Spray from a patrol robot's right drive wheel must not coat its side. This part stands out from the removable side panel, and is needed 120 times a year.

Datum: x rearward from the axle, z above the floor, y outward from the panel's face.
- Tyre: 320 in diameter, axle at z = 160, from y = 13 to 107.
- Panel: 2 mm aluminium 5052, ending at x = 551. Its upper edge rises at 44° from x = −149, z = 264 to z = 409, then runs level. Its wheel opening has a radius of 165 round the axle.
- Shield the panel above the wheel and along its length behind it.
- Cover at least the inner half of the tread.
- Keep 10 mm clear of the tyre for mud.
- Panel and part come off together, straight outward, with the wheel in place.
- Carries spray and stones only; it is not a step.

Straight facets follow the tyre closely enough, so one strip of 2 mm 5052-H32 is laser-cut and bent, then welded to the panel of the same alloy. It rises over the front of the tyre, runs level at z = 355, falls over its rear and continues at z = 252 to x = 535. The panel's narrow band ahead of x = −88 stays bare: the tread runs downward there and throws its spray ahead.

The gap to the tyre is 23 mm under the lip at the top, about 27 mm on the rear slope and 17 mm at the front end, the tightest place. Nothing hangs beside the tyre, so the panel lifts off past it.

At its lips the part stands out 65 mm and covers 52 of the tyre's 94 mm; its slopes stand out 60.5 mm and cover 47.5, just over half. Lips 12 mm deep stiffen the two level edges and shed drips. They stop 5 mm short of each corner, so that their bends don't run into the cross bends.

The rear corner of the strip stands out 60 mm at shin height, where a square one could cut someone whom the robot backs or turns into. So the six outer corners of strip and lips have a 5 mm radius, cut in the blank, and all cut edges are deburred before bending. At the front, half the tread is therefore covered only from 3 mm behind the strip's end; as on the bare band ahead of it, the spray there flies forward.

CAD program (CadQuery, mm):

```python
"""Right fender. x and z are the brief's; y runs from the robot's middle, so the panel's face lies at y = 257."""

import math
import cadquery as cq

WALL_Y = 255
PANEL_T = 2
FENDER = [(-88, 316), (-46, 355), (84, 355), (170, 252), (535, 252)]
FENDER_Y, FENDER_LIP, FENDER_R = 322, 12, 5  # the outer corners are rounded in the blank, and all its edges deburred


def inset(points, by):
    """An open line with its edges moved to the right."""
    points = [cq.Vector(*p) for p in points]
    ways = [(b - a).normalized() for a, b in zip(points, points[1:])]
    moved = [p + cq.Vector(w.y, -w.x) * by for p, w in zip(points, ways)]
    corners = [p + u * ((q - p).cross(w).z / u.cross(w).z) for p, u, q, w in zip(moved, ways, moved[1:], ways[1:])]
    return [(p.x, p.y) for p in (moved[0], *corners, points[-1] + moved[-1] - points[-2])]


def eased(sketch, points, radii):
    """Draws on from the first point along an open line whose corners are rounded."""
    points = [cq.Vector(*p) for p in points]
    for a, b, c, r in zip(points, points[1:], points[2:], radii):
        u, w = (b - a).normalized(), (c - b).normalized()
        half = u.getAngle(w) / 2
        first, last = b - u * (r * math.tan(half)), b + w * (r * math.tan(half))
        sketch = sketch.lineTo(first.x, first.y).tangentArcPoint((last.x, last.y), relative=False)
    return sketch.lineTo(points[-1].x, points[-1].y)


def strip(plane, points, t, r):
    """Section of a bent sheet. points are the corners of one face, the metal lies to their right, r is the inside radius."""
    corners = [cq.Vector(*p) for p in points]
    left = [(b - a).cross(c - b).z > 0 for a, b, c in zip(corners, corners[1:], corners[2:])]
    other = inset(points, t)
    section = eased(plane.moveTo(*points[0]), points, [r if k else r + t for k in left])
    section = section.lineTo(*other[-1])
    return eased(section, other[::-1], [r + t if k else r for k in left[::-1]]).close()


def make_right_fender():
    root, edge = WALL_Y + PANEL_T, FENDER_Y - 4.5
    fender = (
        strip(cq.Workplane("XZ", origin=(0, edge, 0)), FENDER, PANEL_T, 2)
        .extrude(edge - root)
        .faces(">Y")
        .edges("<X or >X")
        .fillet(FENDER_R)  # the strip's outer corners
    )
    for (a, z), (b, _) in (FENDER[1:3], FENDER[3:5]):  # lips along the two level edges
        lip = [(edge - 5, z), (FENDER_Y, z), (FENDER_Y, z - FENDER_LIP)]
        fender = fender.union(
            strip(cq.Workplane("YZ", origin=(a + 5, 0, 0)), lip, PANEL_T, PANEL_T).extrude(b - a - 10)
        )
    return fender.edges("|Y").edges(">Y").fillet(FENDER_R)  # the lips' lower corners


result = make_right_fender()
```
